This piece holds the reducer that swings a robot's lower arm. Distances are from the shoulder axis and from the arm's middle plane.

- Reducer case: spigot Ø190; flange Ø222, which lies from 165 to 180 out; sixteen M8 screws on Ø204, driven from outside. A motor adapter clamps the flange.
- Peak torque 1,960 N m.
- The turning hub inside is Ø206 and reaches 114 out.
- A 15 mm side plate, 155 to 170 out, is joined to it. That plate's straight edge lies 122 from the axis, on the side that faces 53° below the horizontal to the rear.
- An M10 lifting eye on the inner side, 90 ahead of the axis and 100 above it, for a working load of 400 kg.
- The seat must be true after joining.
- 100 a year.

The reducer needs a deep seat and long threads, so I use 40 mm S355 plate, flame-cut to a five-sided outline whose straight lower edge meets the side plate. It is bored once it is welded in, so heat can't spoil the seat.

The bore is stepped: Ø190.1 through the inner 27 mm for the spigot, then Ø223 and 13 deep for the flange. The flange is 15 thick and so stands 2 mm proud, and the adapter clamps it and not the rough plate.

The torque asks 1.96 / 0.102 = 19 kN at the screw circle. Sixteen M8 screws at 17 kN each hold 41 kN by friction at 0.15. They are tapped into the 27 mm floor.

Beside the flange 10.5 mm of wall remains. The eye's thread is 18 mm deep and blind, and is cut before welding, while the inner face can be reached.

The part in CadQuery (millimetres):

```python
"""Near head.

The origin is on the shoulder axis, with x to the rear and y up. z = 0 is the inner face, 138 out from the arm's middle plane,
and z points outward.
"""

from math import cos, radians, sin
import cadquery as cq

MILLED_PLAY = 0.1                       # more, where a pilot is circled with an end mill
LEAD = 0.5                              # lead-in chamfer
PITCH = {3: 0.5, 4: 0.7, 5: 0.8, 6: 1, 8: 1.25, 10: 1.5, 12: 1.75, 16: 2}
TAP_DRILL = {3: 2.5, 4: 3.3, 5: 4.2, 6: 5, 8: 6.8, 10: 8.5, 12: 10.2, 16: 14}


def polar(r, angle, at=(0, 0)):
    return at[0] + r * cos(radians(angle)), at[1] + r * sin(radians(angle))


def slanted(along, across, angle, at=(0, 0)):
    return polar(across, angle + 90, polar(along, angle, at))


RV = dict(pilot=190, flange=222, flange_from=55, case_pcd=204, case_bolts=16)

CASE_BORE = RV["pilot"] + MILLED_PLAY
SHOULDER_FACE = 110
HEAD_Y, HEAD_T, HEAD_HALF, HEAD_TOP, HEAD_CORNER = 138, 40, 122, 130, 20
HEAD_JOINT, HEAD_REAR, HEAD_FRONT = -53, 38, 215        # the ways that its slanted edges face
FRONT_EYE_AT = (-90, 100)               # on each head's inner face, from the shoulder
EYE_THREAD = 10
EYE_TAPPED = 18


def bore(d, z0, z1):
    """A fitted bore with its lead-in at z1."""
    return (
        cq.Workplane("XZ")
        .polyline([(0, z0), (d / 2, z0), (d / 2, z1 - LEAD), (d / 2 + LEAD, z1), (0, z1)])
        .close()
        .revolve(360, (0, 0, 0), (0, 1, 0))
    )


HEAD_FROM = HEAD_Y - SHOULDER_FACE      # where a shoulder head begins, from the reducer's output face


def meeting(way_a, far_a, way_b, far_b):
    """Where two edges of a shoulder head meet; each faces its way, so far from the axis."""
    turn = radians(way_b - way_a)
    return slanted(far_a, (far_b - far_a * cos(turn)) / sin(turn), way_a)


HEAD_EDGES = [(HEAD_JOINT, HEAD_HALF), (HEAD_REAR, HEAD_HALF), (90, HEAD_TOP), (180, HEAD_HALF), (HEAD_FRONT, HEAD_HALF)]
HEAD_CORNERS = [meeting(*a, *b) for a, b in zip(HEAD_EDGES, HEAD_EDGES[1:] + HEAD_EDGES[:1])]
HEAD_SINK = RV["flange_from"] - HEAD_FROM

# the plate, with its two front corners rounded
head = (
    cq.Workplane("XY")
    .polyline(HEAD_CORNERS)
    .close()
    .extrude(HEAD_T)
    .edges("|Z")
    .edges("<X")
    .fillet(HEAD_CORNER)
)

head = head.cut(bore(RV["flange"] + 1, HEAD_SINK, HEAD_T))
head = head.cut(bore(CASE_BORE, 0, HEAD_SINK))

case_holes = (
    cq.Workplane("XY")
    .polarArray(RV["case_pcd"] / 2, 180 / RV["case_bolts"], 360, RV["case_bolts"])
    .circle(8 / 2)
    .extrude(HEAD_SINK)
)
head = head.cut(case_holes)

# tapped for the eye, and drilled three pitches deeper
eye = cq.Workplane("XY").center(*FRONT_EYE_AT)
head = head.cut(eye.circle(EYE_THREAD / 2).extrude(EYE_TAPPED))
head = head.cut(eye.circle(TAP_DRILL[EYE_THREAD] / 2).extrude(EYE_TAPPED + 3 * PITCH[EYE_THREAD]))

result = head
```
